- This panel closes the rear of a wafer pre-aligner and holds its exhaust fan. People take it off to change fuse and boards while the unit stays bolted down.
- All positions are from the middle of its recess in the rear wall, x sideways, z up.
- Recess: 228 x 129, 1.2 deep, corners of radius 8.5, M3 threads at x ±32 and ±96, z ±60.5. The panel may not stand out of it.
- Three screw heads, 4.5 across, rise 1.2 from the recess's floor at x 0 and ±103.5, z 27.7.
- Fan, inside: 50 x 50 x 10, 20 g, throat 48, M3 holes on a 40 square, middle at (0, -13.5). It blows outward, and fingers must not reach it.
- Cleanroom, 5 to 40 °C, alcohol wipes; 150 a year.

A flat blank does the whole job: 1.2 mm of 304 fills the 1.2 mm recess, so the panel lies flush without a fold. It is laser-cut, holes and grille included, and needs no coating against alcohol. At 227.5 x 128.5 mm it has 0.25 mm of play all round.

Three holes of 5.5 mm fit over the screw heads in the recess. Without them the panel would rest on the heads, 1.2 mm too high.

The fan's guard is cut into the sheet as nine slots, 3.2 mm wide and 26 to 48 long, which follow the round throat. They are too narrow for a fingertip. Together, less their round ends, they open about 352 x 3.2 - 9 x 2.2 = 1,107 mm², against 1,810 for the whole throat, part of which the fan's own hub fills.

The fan weighs only 0.02 x 9.81 = 0.2 N, so the sheet needs no stiffening. Eight M3 screws along the top and bottom edges hold it.

CAD program (CadQuery, mm):

```python
"""Service panel. Carries the fan, and lies flush in the rear wall, round the three screw heads in its recess.
Drawn flat about the recess's middle: x is sideways, y is up on the unit, and z = 0 is the inner face.
DECK_Z, FRAME_SCREW_Z, HATCH_Z and FAN_Z are heights above the unit's underside."""

import math
import cadquery as cq

PLATE = 6.35
SHEET = 1.2
CLEAR = {2: 2.4, 2.5: 2.9, 3: 3.4, 4: 4.5}
COUNTERBORE = {2: 4.5, 2.5: 5, 3: 6, 4: 8}
FRAME_SCREW_X = (-103.5, 0, 103.5)
DECK_Z = 96
FRAME_SCREW_Z = (PLATE / 2, DECK_Z + PLATE / 2)
VENT_W = 3.2
HATCH_L, HATCH_H, HATCH_Z, HATCH_R, HATCH_PLAY, HATCH_MARGIN = 228, 129, 71.5, 8.5, 0.25, 4  # the service panel's recess in the rear wall
HATCH_SCREW_X = (-96, -32, 32, 96)
FAN_HOLES = 40
FAN_THROAT = 48
FAN_Z = 58
GRILLE_SLOTS, GRILLE_PITCH = 9, 5


def square(side, x=0, y=0):
    return [(x + i * side / 2, y + j * side / 2) for i in (-1, 1) for j in (-1, 1)]


HATCH_SCREWS = [(x, k * (HATCH_H / 2 - HATCH_MARGIN)) for x in HATCH_SCREW_X for k in (-1, 1)]  # from the panel's middle

part = (
    cq.Workplane("XY")
    .rect(HATCH_L - 2 * HATCH_PLAY, HATCH_H - 2 * HATCH_PLAY)
    .extrude(SHEET)
    .edges("|Z")
    .fillet(HATCH_R - HATCH_PLAY)
    .faces(">Z")
    .workplane(origin=(0, 0, SHEET))
    .pushPoints(HATCH_SCREWS + square(FAN_HOLES, 0, FAN_Z - HATCH_Z))
    .hole(CLEAR[3])
    .pushPoints([(x, FRAME_SCREW_Z[1] - HATCH_Z) for x in FRAME_SCREW_X])
    .hole(COUNTERBORE[2.5] + 2 * HATCH_PLAY)
)

for k in range(GRILLE_SLOTS):
    x = GRILLE_PITCH * (k - (GRILLE_SLOTS - 1) / 2)
    length = math.floor(math.sqrt(FAN_THROAT ** 2 - 4 * x ** 2))
    part = part.pushPoints([(x, FAN_Z - HATCH_Z)]).slot2D(length, VENT_W, 90).cutBlind(-SHEET)

result = part
```
